Under a toy quadcopter's front arm, this part closes the arm and holds that corner off the ground. Datum: the rotor's axis at the closed arm's underside. "In" means toward the hinge.

1. The arm is a channel 13.4 mm wide, ending in a round pod of 18.8 mm with a 0.95 mm wall and a nose drawn out to 11.6 mm from the axis. Its lower edge is 1 mm above the datum. From 54 to 59 mm in, the underside climbs 3.5 mm. Past that, the arm's walls are 1.6 mm thick and reach down to the underside, so the plate must lie between them. From 47 to 51 mm in, the arm's rear side steps inward by 2.4 mm.
2. The arm has bosses for 1.4 mm countersunk screws 9.7 mm out, 30 mm in and 61.9 mm in, the last one 0.4 mm forward of the arm's centreline.
3. The rotor's lower bearing has a 4.3 mm body with six crush ribs to 4.5 mm, for a 4.4 mm seat. The body is 3.4 mm long, below a flange that rests 4.6 mm up. The shaft's foot must find a floor 1.1 mm up.
4. A motor, 8 mm across, lies 6.2 mm up, from 9.3 to 25.3 mm in, and must not drop.
5. The ground is 29 mm below. A hand may press down with 15 N.
6. Make 300,000 a year.

Closing plate, bearing seat, motor support and leg all meet here, so one ABS moulding does the four jobs.

The plate is 1 mm thick and follows the arm's underside up to the root. A ring on it fits inside the pod's wall and centres the bearing under the rotor. The bearing's boss has a closed floor, on which the shaft's foot can stand. Two curved saddles hold the motor up.

The leg reaches 29 mm down and tapers from 9.2 to 4.8 mm in width. It is a channel with walls of about 1.1 mm, since a solid leg would sink and cool slowly. Near the foot it has about 12 mm² of section, so 15 N presses it with only 1.3 MPa. Two ribs across the pod spread the leg's load to the pod's wall. The channel opens toward the body, above a solid foot, and so needs a slide in the mould.

Tabs on both sides steady the arm's thin walls.

CAD program (build123d, mm):

```python
"""Front right cover."""

import math
from build123d import *

WALL = 1.0
THIN = 0.95
DRAFT = 0.6
PLAY = 0.2  # between the plate and each wall of the arm's root
SCREW_D = 1.4
SUNK_HEAD_HIGH = 0.7
CLEAR_D = 1.6
ARM_WIDE = 13.4
ARM_OFFSET = 4.5
ROOT_SIDE = 4.3
ELBOW = 9
NOTCH = (23, 27)
FRONT = dict(pivot=(21.5, -26), length=74.5, bearing=-35.3, fold=123, z=29, root=3.5, ramp=(15, 20), wall=1.6, finger=180, hand=1)
KNUCKLE_D = 8.8
POD_D = 18.8
POD_NOSE = 11.6
POD_NOSE_R = 4.5
CLIP_XS, CLIP_HIGH, CLIP_FOOT = (-13.4, -9.8), 9, (0.8, 2.6)
POD_RIB_X = -8.6
POD_RIB_PROUD = 0.6
CRADLE_XS = (-13.5, -23.5)
COVER_SCREW_XS = (9.7, -30)
ROOT_SCREW = (12.5, -0.4)
COVER_END = 7.5
LEG_RIB_XS, LEG_RIB_Z = (0, 4.9), 4.3
LEG_TOP, LEG_TIP, LEG_FOOT, LEG_BLEND = (0.2, 8.1, 4.6), (2.8, 6.8, 2.4), 2.5, 1.4  # from x, to x, half width; the foot's height
MOTOR_D = 8
MOTOR_LENGTH = 16
MOTOR_X = -9.3
MOTOR_Z = 6.2
BUSH_D = 4.4
BUSH_LENGTH = 4.2
BUSH_FLANGE = 0.8
LOWER_BUSH_Z = 5.4
COVER_FLOOR_Z = LOWER_BUSH_Z - BUSH_LENGTH - 0.1


def tan(degrees):
    return math.tan(math.radians(degrees))


def polar(radius, degrees, centre=(0, 0)):
    return centre[0] + radius * math.cos(math.radians(degrees)), centre[1] + radius * math.sin(math.radians(degrees))


def rect(x0, x1, y0, y1, radius=0):
    return [(x0, y0, radius), (x1, y0, radius), (x1, y1, radius), (x0, y1, radius)]


def centred(wide, high, radius=0, at=(0, 0)):
    return rect(at[0] - wide / 2, at[0] + wide / 2, at[1] - high / 2, at[1] + high / 2, radius)


def outline(corners, inset=0.0, z=0.0):
    """A closed outline through corners (x, y) or (x, y, radius), drawn in by inset."""
    points = [Vector(c[0], c[1], z) for c in corners]
    turn = math.copysign(1, sum(a.cross(b).Z for a, b in zip(points, points[1:] + points[:1])))
    spans = []
    for k, (corner, point) in enumerate(zip(corners, points)):
        come, go = (point - points[k - 1]).normalized(), (points[(k + 1) % len(points)] - point).normalized()
        inward = Vector(0, 0, turn).cross(come + go) / (1 + come.dot(go))
        point, convex = point + inward * inset, math.copysign(1, come.cross(go).Z * turn)
        if len(corner) < 3 or not corner[2]:
            spans.append([point])
            continue
        radius = max(corner[2] - convex * inset, 0.15)
        leg = radius * abs(come.cross(go).Z) / (1 + come.dot(go))
        spans.append([point - come * leg, point + (inward - inward.normalized()) * radius * convex, point + go * leg])
    edges = []
    for span, following in zip(spans, spans[1:] + spans[:1]):
        edges += [Edge.make_three_point_arc(*span)] if len(span) == 3 else []
        edges.append(Edge.make_line(span[-1], following[0]))
    return Wire(edges)


def drafted(corners, z0, z1, draft=DRAFT, inset=0.0, past=0.0, plane=Plane.XY):
    """An extrusion that has its outline at z0 and narrows toward z1. It starts `past` before z0."""
    start = z0 - math.copysign(past, z1 - z0)
    ends = [outline(corners, inset - past * tan(draft), start), outline(corners, inset + abs(z1 - z0) * tan(draft), z1)]
    return Solid.make_loft([plane * end for end in ends], ruled=True)


def along_y(corners, y0, y1, draft=DRAFT, inset=0.0, past=0.0):
    """The same from an outline in x and z."""
    return drafted(corners, -y0, -y1, draft, inset, past, Plane.XZ)


def pin(at, z0, z1, d, draft=DRAFT, plane=Plane.XY):
    """A round boss or core pin of diameter d at z0, which narrows toward z1."""
    base = Plane(plane.from_local_coords((*at, z0)), x_dir=plane.x_dir, z_dir=plane.z_dir * math.copysign(1, z1 - z0))
    high = abs(z1 - z0)
    return Solid.make_cone(d / 2, d / 2 - high * tan(draft), high, base) if draft else Solid.make_cylinder(d / 2, high, base)


def turned(profile, at=(0, 0, 0)):
    """A profile of (radius, z), revolved."""
    with BuildPart() as part:
        with BuildSketch(Plane.XZ):
            Polygon(*profile, align=None)
        revolve(axis=Axis.Z)
    return Pos(*at) * part.part.solid()


def countersink(at):
    """Countersink and clearance hole for a screw with a flush head of 90 degrees."""
    mouth, hole = SCREW_D / 2 + SUNK_HEAD_HIGH, CLEAR_D / 2
    return turned([(0, -0.1), (mouth + 0.1, -0.1), (hole, mouth - hole), (hole, WALL + 0.1), (0, WALL + 0.1)], at)


def reach(arm):
    """From the pivot to the rotor, along the arm's axis."""
    return math.sqrt(arm["length"] ** 2 - ARM_OFFSET ** 2)


def arm_plan(arm):
    """The arm between knuckle and pod. Its outer side leaves the knuckle on a tangent."""
    x, half = -reach(arm), ARM_WIDE / 2
    elbow = (ELBOW, -half - ARM_OFFSET)
    touch = math.degrees(math.atan2(elbow[1], elbow[0]) - math.acos((KNUCKLE_D / 2 - 0.3) / math.hypot(*elbow)))
    return [polar(KNUCKLE_D / 2 - 0.3, touch, (x, ARM_OFFSET)), (x + ELBOW, -half, 4), (-4, -half), (-4, half),
            (x + NOTCH[1], half, 2), (x + NOTCH[0], ROOT_SIDE, 2), (x + 1.8, ROOT_SIDE)]


def arm_side(corners):
    """A side profile of the arm, in x and z."""
    return along_y(corners, -30, 30, 0)


def arm_underside(arm, lift):
    """The cover's underside, or a line that runs `lift` above it."""
    x, (high, low) = -reach(arm), arm["ramp"]
    x += lift * math.tan(math.atan2(arm["root"], low - high) / 2)
    return [(x + high, arm["root"] + lift), (x + low, lift), (30, lift)]


def pod_nose(z0, z1, draft=DRAFT):
    """The pod is drawn out to an egg's point."""
    touch = math.degrees(math.acos((POD_D / 2 - POD_NOSE_R) / (POD_NOSE - POD_NOSE_R)))
    x, y = polar(POD_D / 2 - 0.05, touch)
    return drafted([(x, -y), (x + y * tan(touch), 0, POD_NOSE_R), (x, y)], z0, z1, draft)


def pod_rib(z0, z1, draft=DRAFT):
    """It runs up each side of the arm, where that meets the pod."""
    half = ARM_WIDE / 2 + POD_RIB_PROUD
    return drafted(rect(POD_RIB_X, -4, -half, half, 0.4), z0, z1, draft)


def cover_screws(arm):
    """Their places on the cover's underside: in the pod's nose, behind the motor, and at the root."""
    return [*[(x, 0, 0) for x in COVER_SCREW_XS], (ROOT_SCREW[0] - reach(arm), ROOT_SCREW[1], arm["root"])]


def motor_seat(x0, x1, d=MOTOR_D):
    return pin((0, MOTOR_Z), x0, x1, d, 0, Plane.YZ)


def leg_section(z):
    """From x, to x and half width of the leg at that height."""
    return [a + (b - a) * -z / FRONT["z"] for a, b in zip(LEG_TOP, LEG_TIP)]


def leg_form(wall, z0, z1):
    """The leg between two heights, or with a wall the room in it."""
    sections = []
    for z in (z0, z1):
        x0, x1, half = leg_section(z)
        side = [(x0 - 3 * wall, half - 0.8 * wall), (x1 - wall, half - wall - 0.3, 1.6 - wall)]
        sections.append(outline([*side, *[(x, -y, *r) for x, y, *r in side[::-1]]], 0, z))
    return Solid.make_loft(sections, ruled=True)


def leg_channel():
    """The leg is a channel, open toward the body."""
    foot = LEG_FOOT - FRONT["z"]
    return leg_form(1.1, 0, -FRONT["z"]) & arm_side([(-4, -0.8), (10, -1.1), (10, foot + 0.15), (-4, foot - 0.15)])


arm = FRONT
hand = -1

x, half = -reach(arm), ARM_WIDE / 2
plate = [(x + COVER_END, arm["root"]), *arm_underside(arm, 0), *arm_underside(arm, WALL)[::-1], (x + COVER_END, arm["root"] + WALL)]
with BuildPart() as saddles:
    for at in CRADLE_XS:
        add(drafted(centred(WALL, MOTOR_D - 1.6, 0, (at, 0)), 0.5, MOTOR_Z - 2.4))
    add(motor_seat(MOTOR_X, MOTOR_X - MOTOR_LENGTH), mode=Mode.SUBTRACT)
with BuildPart() as cover:
    add([drafted(arm_plan(arm), -1, 10, 0), pin((0, 0), -1, 10, POD_D, 0), pod_nose(-1, 10, 0), pod_rib(-1, 10, 0)])
    add(drafted(rect(CLIP_XS[0] - CLIP_FOOT[0], CLIP_XS[1] + CLIP_FOOT[0], -half - WALL - 0.3, half + WALL + 0.3), -1, 10, 0))
    add(arm_side(plate), mode=Mode.INTERSECT)
    add(drafted(rect(x, x + arm["ramp"][0] + 3, -10, 10), arm["root"], 10, 0).cut(drafted(arm_plan(arm), 0, 11, 0, arm["wall"] + PLAY)), mode=Mode.SUBTRACT)
    for side in (1, -1):  # tabs that steady the arm's walls: they have no hooks
        for wider, thicker, high in ((0, 0, CLIP_HIGH), (CLIP_FOOT[0], 0.3, CLIP_FOOT[1])):
            add(drafted(rect(CLIP_XS[0] - wider, CLIP_XS[1] + wider, side * (half + 0.02), side * (half + WALL + thicker)), WALL, high))
    # A spigot centres the lower bush in the pod
    spigot = POD_D / 2 - THIN - 0.1
    add(turned([(spigot - THIN, 0.5), (spigot, 0.5), (spigot, WALL + 0.6), (spigot - 0.3, WALL + 0.9), (spigot - THIN, WALL + 0.9)]).cut(drafted(centred(30, 5), 0, 5, 0)))
    add([pin((0, 0), 0.5, LOWER_BUSH_Z - BUSH_FLANGE, BUSH_D + 2.1), saddles.part])
    if arm is FRONT:
        add([drafted(centred(WALL, POD_D, 0, (at, 0)), 0.5, LEG_RIB_Z) & pin((0, 0), 0, LEG_RIB_Z, 2 * spigot - 0.8, 5) for at in LEG_RIB_XS])  # carry the leg's load to the pod's wall
        add(leg_form(0, 0.3, -arm["z"]))
        fillet(cover.faces().sort_by(Axis.Z)[0].edges(), LEG_BLEND)
        add(leg_channel(), mode=Mode.SUBTRACT)
    add([pin((0, 0), COVER_FLOOR_Z, 6, BUSH_D, 0), *[countersink(at) for at in cover_screws(arm)]], mode=Mode.SUBTRACT)
    if hand < 0:
        mirror(about=Plane.XZ, mode=Mode.REPLACE)

result = cover.part
```
